Guests hold a hot raclette pan by this part, with up to about 0.16 kg in hand. From the middle of the bowl, with its rim at z = 0, the pan's steel tang is 28 mm wide and 0.8 mm thick and ends at y = -105. Its flats lie at z = -6, with a 12 mm wide rib rising to z = -4, and it has a 3.2 mm hole at y = -88. When the pan stands in the grill, the deck's raised edge lies below at y = -53 to -58, its top at z = -9.2; a pan that tips should be caught there. The hot space under the grill plate ends at about y = -53. Eight go with each grill, 480,000 a year.

Phenolic stays hard beside hot steel and insulates the hand. It is brittle, so there are no snaps or threads: one semi-tubular rivet holds the handle, with its head sunk below the top.

- A slot 28.6 mm wide keys the tang, so the handle can't turn on its single rivet. The seat bears on the rib and on both flats.
- The grip is 34 mm wide, ends at y = -146 and is hollow underneath, which keeps the wall near 2.5 mm.
- Two fins, 7 and 4.5 mm high, keep fingers off the tang. Nine low ridges mark the grip.
- Two heels reach forward to y = -54, 0.3 mm above the deck's edge, and land on it if the pan tips.

At 480,000 a year it is injection moulded, with about 1° of draft and a straight pull.

CAD program (CadQuery, mm):

```python
"""Pan handle."""

from math import radians, tan
import cadquery as cq

PLAY = 0.3
DRAFT = 1
SHELL_Z1 = 68
DECK_T = 0.4
BEAD_H = 3.1
AIR_GAP = 1.5
DECK_UNDER = SHELL_Z1 + AIR_GAP
DECK_Z = DECK_UNDER + DECK_T
RECESS_DEPTH = 1
RIVET_HEAD = (5.2, 1.2)
RIVET_HOLE = 3.2
PAN_T = 0.8
PAN_DEPTH = 12.5
PAN_Z = DECK_Z - RECESS_DEPTH + PAN_T + PAN_DEPTH
TANG_W = 28
TANG_END = -105
TANG_RIB_H = 2
JOGGLE = 6
TANG_RIVET = -88
SEAT_Z = TANG_RIB_H - JOGGLE  # where the handle bears on the rib
HANDLE_W, HANDLE_ROOT, HANDLE_TIP, HANDLE_TOP, HANDLE_T = 34, -79, -146, 3.5, 5.5
SOCKET_END, SOCKET_Z = -109, DECK_Z + BEAD_H + PLAY - PAN_Z
HEEL_Y, HEEL_T = -54, 2.5  # two heels reach over the deck's bead, and land on it if the pan tips
LEDGE_W, RIVET_GRIP = 4.5, 6
GUARDS, GUARD_T = ((-101, 7), (-108, 4.5)), 2.2  # place, height
RIDGES, RIDGE_Y, RIDGE_PITCH, RIDGE_W = 9, -120, 2.7, 20
SIDES = (-1, 1)


def slope(angle):
    return tan(radians(angle))


def drafted(sketch, z0, z1, angle=DRAFT):
    """The sketch at z0, drawn to z1 and narrowing on the way."""
    return cq.Workplane("XY", origin=(0, 0, z0)).placeSketch(sketch).extrude(z1 - z0, taper=angle)


def rounded(x, y, r, at=(0, 0)):
    outline = cq.Sketch().push([at]).rect(x, y).reset()
    return outline.vertices().fillet(r).reset() if r else outline


def peg(d, tip, root, angle=0.5):
    """A boss or core pin, d across at its tip."""
    height = abs(root - tip)
    return cq.Workplane(obj=cq.Solid.makeCone(
        d / 2, d / 2 + height * slope(angle), height, cq.Vector(0, 0, tip), cq.Vector(0, 0, root - tip)
    ))


HANDLE_PARTING, RIVET_Z = HANDLE_TOP - HANDLE_T, SEAT_Z - PAN_T + RIVET_GRIP

outline = rounded(HANDLE_W, HANDLE_ROOT - HANDLE_TIP, 0, (0, (HANDLE_ROOT + HANDLE_TIP) / 2))
outline = outline.vertices("<Y").fillet(3.5).reset().vertices(">Y").fillet(1).reset()
part = drafted(outline, HANDLE_PARTING, HANDLE_TOP).faces(">Z").edges().fillet(0.6)
part = part.union(
    drafted(rounded(HANDLE_W, HANDLE_ROOT - SOCKET_END, 1, (0, (HANDLE_ROOT + SOCKET_END) / 2)), HANDLE_PARTING, SOCKET_Z)
)
for y, height in GUARDS:  # finger guards
    guard = drafted(rounded(HANDLE_W - 1.5, GUARD_T, 0, (0, y)), HANDLE_TOP, HANDLE_TOP + height, 2)
    part = part.union(guard.faces(">Z").edges("|Y").fillet(4.2))
for i in range(RIDGES):  # triangle of grip ridges
    part = part.union(
        cq.Workplane("XY", origin=(0, RIDGE_Y - i * RIDGE_PITCH, HANDLE_TOP))
        .slot2D(RIDGE_W * (1 - i / (RIDGES + 0.5)), 1.4)
        .extrude(0.4)
    )

# Underneath: hollow grip, the seat that keys the tang and bears on its rib and both flats, the heels, and the rivet's hole
part = part.cut(
    drafted(
        rounded(HANDLE_W - 5, SOCKET_END - HANDLE_TIP - 3, 2, (0, (SOCKET_END + HANDLE_TIP + 2) / 2)),
        HANDLE_PARTING,
        HANDLE_TOP - 2.5,
    )
)
for width, z in (TANG_W + 2 * PLAY, -JOGGLE), (TANG_W - 2 * LEDGE_W, SEAT_Z):
    flare = 2 * (z - SOCKET_Z) * slope(DRAFT)  # the pockets are widest at their mouth
    part = part.cut(drafted(rounded(width + flare, -2 * (TANG_END - 1) + flare, 0), SOCKET_Z, z))
for s in SIDES:
    heel = rounded(
        HEEL_T, HEEL_Y - HANDLE_ROOT + 6, 1, (s * (HANDLE_W - HEEL_T) / 2, (HEEL_Y + HANDLE_ROOT - 6) / 2)
    )
    part = part.union(drafted(heel, HANDLE_PARTING, SOCKET_Z))
for pin in peg(RIVET_HOLE, RIVET_Z, SEAT_Z), peg(RIVET_HEAD[0] + 1, RIVET_Z, HANDLE_TOP, DRAFT):
    part = part.cut(pin.translate((0, TANG_RIVET, 0)))

result = part
```
